This float fills the port flank of an underwater drone, between its two decks, and helps to carry the vehicle's weight in water. The datum is the centre of the round electronics housing, at the lower deck's top: x forward, y to port.

- Decks: 54 mm apart. They end at y = 258, and the lower one leaves the corner ahead of x = 94 and beyond y = 232 open.
- Housing: 146 mm radius at this height.
- Deck posts: 12 mm across, at x = ±76, y = 188 and 246. They are already screwed down when the float goes on from above.
- A cable tie's loop stands up through the deck at x = -88, y = 232.
- Lift: at least 1.3 kg in sea water.
- Room: x = -135 to 138, y up to 320, between the thrusters.
- Jets: the level thrusters at x = ±191, y = 265 blow through this room, the fore one when the drone runs ahead and the aft one when it runs astern. Each jet is 78 mm across, 19 mm above the datum, and heads toward midships and 30° outward. The float must stay out of both.
- Depth 100 m, for years, without soaking.
- Ten a year.

At 100 m the water presses with 1.0 MPa. A rigid closed-cell PVC foam of 200 kg/m³ crushes at 3 MPa, so it has a threefold margin, and a coat of polyurethane paint seals the cut cells. Lighter foam would lift more but crush sooner. I rout it from board, since ten a year don't pay for a mould.

The block is routed to 53.5 mm before it is painted, and the decks hold it without screws. The full 54 mm between them would leave no room for the paint: at 0.1 to 0.2 mm on each face it would keep the upper deck off its posts. The painted block has 0.1 to 0.3 mm of play. In plan it follows the housing with three straight cuts that clear it by 3 to 4 mm, and its corners are rounded to 14 mm so that they don't chip. It comes to about 1.7 litres, and 1.7 x (1.025 - 0.2) gives 1.4 kg of lift.

The four post holes are 13.5 mm, so the painted block drops over posts that already stand. A fifth hole of that size clears the cable tie. The front outer corner has a step 6 mm deep below the block.

The outer corners are cut straight from (134, 244) to (70, 286) and from (-112, 262) to (-70, 286), and both cuts clear the thrusters' jets by about 3 mm or more. Fuller corners, carried out to about (130, 274) and (-112, 278), would stand in the jets by 15 mm at the front and 8 mm aft, which costs thrust. They would add only about 0.08 litres, or 0.07 kg of lift.

CAD program (build123d, mm):

```python
"""Port flank float."""

from build123d import *

SIDES = (-1, 1)  # aft, fore
GAP = 54
HANDLE_Y = 246
HANDLE_PITCH = 152
FLANK_OUTLINE = [(-46, 150), (-112, 103), (-112, 262), (-70, 286), (70, 286), (134, 244), (112, 200), (112, 103), (46, 150)]  # its outer corners are cut clear of the level thrusters' jets
FLANK_STEP_X, FLANK_STEP_Y, FLANK_STEP = 97, 243, 6
FLOAT_HOLE = 13.5  # a painted float slips over posts that are already screwed down
FLOAT_PLAY = 0.5  # between the decks, for the paint on both faces
HANDLE_POSTS = [(s * HANDLE_PITCH / 2, HANDLE_Y) for s in SIDES]
FLANK_POSTS = [(x, 188) for x, _ in HANDLE_POSTS]  # shorten the span from the handles to the housing
CABLE_TIES = {1: (128, 196, 200), -1: (-88, 232, -10)}  # x, y, heading of the level thrusters' cables to port
FLANK_HOLES = [*HANDLE_POSTS, *FLANK_POSTS, CABLE_TIES[-1][:2]]  # the last clears a cable tie


def outline(points, radius=0, plane=Plane.XY):
    area = sum(a[0] * b[1] - b[0] * a[1] for a, b in zip(points, [*points[1:], points[0]]))
    with BuildSketch(plane) as sketch:
        Polygon(*(points if area > 0 else points[::-1]), align=None)
        if radius:
            fillet(sketch.vertices(), radius)
    return sketch.sketch


def deck_float(points, radius, posts):
    with BuildPart() as block:
        extrude(outline(points, radius), GAP - FLOAT_PLAY)
        with Locations(*posts):
            Hole(FLOAT_HOLE / 2)
    return block.part


with BuildPart() as block:
    add(deck_float(FLANK_OUTLINE, 14, FLANK_HOLES))
    with BuildSketch():
        add(outline(FLANK_OUTLINE, 14))
        with Locations((FLANK_STEP_X, FLANK_STEP_Y)):
            Rectangle(60, 60, align=Align.MIN, mode=Mode.INTERSECT)
    extrude(amount=-FLANK_STEP)

result = block.part
```
